Buyers open this cover on the back of a radio by hand, with no more than 15 N, to change four AA cells; 50,000 a year. Take the middle of its seat as datum, with depth inward from the case's outer face. The seat is 66.8 mm wide, 64.8 high and 2.2 deep, with corners of 3.2 mm radius. Beyond its left edge, as seen from the radio's front, two windows, 10 mm high at 16 mm above and below the middle, run 5 mm under a wall 2 mm thick. On the right a notch 17 mm high reaches 7.1 mm past the edge and ends at a ledge 1.8 mm thick with free space under it. Beside the cells there is 20 mm of free depth. The cells lie 4.2 mm deep and a 3 mm foam pad on the cover keeps them quiet.

A cover that needs no tool and no loose parts is one ABS moulding with its own spring. The plate is 66.4 × 64.4 × 2.2 mm, flush with the case and with 0.2 mm of play all round. Foam 3 mm thick in the 2 mm gap over the cells is squeezed by a third.

Two tongues, 9 mm wide and 3 long, hook under the left wall, so the door swings shut about that edge. On the right a U-shaped latch, 16 mm wide and 1.8 thick, reaches about 17 mm into the case. The long legs make it soft, and they meet before the bend is overstrained.

Its barb stands 1 mm past the ledge's edge, 0.8 with the door's play. A ramp lets a push on the door close it, and a tab 2 mm proud takes the fingernail. The opening force is uncertain: I estimate 7 N to let go, but up to 22 N for the latch's whole travel, so it must be tested against the 15 N.

The model, in CadQuery:

```python
"""Battery door."""

from math import radians, tan
import cadquery as cq

WALL = 2.2
DOOR_W = 66.4
DOOR_L = 64.4
DOOR_R = 3
DOOR_PLAY = 0.2
TONGUES_Y = (-16, 16)
TONGUE_W = 9
TONGUE_L = 3
TONGUE_T = 1.6
LATCH_W, LATCH_T, LATCH_DEEP, LATCH_ROOM, LATCH_CATCH = 16, 1.8, 14, 7.1, 1
BARB_SLOPE = 0.4
LATCH_X = DOOR_W / 2 + 3


def slope(angle):
    return tan(radians(angle))


edge, catch = DOOR_W / 2, DOOR_W / 2 + DOOR_PLAY + LATCH_ROOM
root, leg, bend_x, bend_r = edge + 0.2, catch - 0.5, LATCH_X, 0.8

# a U that springs, with a barb and a tab for the finger; its legs meet before it is overstrained
latch = (
    cq.Workplane("XZ")
    .moveTo(bend_x - bend_r - LATCH_T, LATCH_DEEP)
    .threePointArc((bend_x, LATCH_DEEP + bend_r + LATCH_T), (bend_x + bend_r + LATCH_T, LATCH_DEEP))
    .lineTo(leg - 0.6, WALL + 5)
    .lineTo(catch + LATCH_CATCH, WALL + BARB_SLOPE + 0.5)
    .lineTo(catch + LATCH_CATCH, WALL + BARB_SLOPE)
    .lineTo(leg, WALL)
    .lineTo(leg - 0.1, -2)
    .lineTo(bend_x + bend_r + 0.3, -2)
    .lineTo(bend_x + bend_r, LATCH_DEEP)
    .threePointArc((bend_x, LATCH_DEEP + bend_r), (bend_x - bend_r, LATCH_DEEP))
    .lineTo(root + LATCH_T, 0)
    .lineTo(edge - 1, 0)
    .lineTo(edge - 1, WALL)
    .lineTo(root, WALL)
    .close()
    .extrude(LATCH_W, both=True)
)

# its sides, drafted both ways from the door's inner face
side = [(LATCH_W / 2 - abs(z - WALL) * slope(1), z) for z in (-3, WALL, 2 * LATCH_DEEP)]
latch = latch.intersect(
    cq.Workplane("YZ").polyline(side + [(-y, z) for y, z in reversed(side)]).close().extrude(DOOR_W)
)

# the door is full size at its inner face and narrows towards the outside
draft = WALL * slope(1)
outline = cq.Sketch().rect(DOOR_W - 2 * draft, DOOR_L - 2 * draft).vertices().fillet(DOOR_R - draft)
door = cq.Workplane("XY").placeSketch(outline).extrude(WALL, taper=-1)

tongues = (
    cq.Workplane("XY", origin=(0, 0, WALL))
    .pushPoints([(-edge - TONGUE_L, y) for y in TONGUES_Y])
    .box(TONGUE_L + TONGUE_T, TONGUE_W, TONGUE_T, centered=(False, True, False))
)

result = door.union(tongues).union(latch)
```
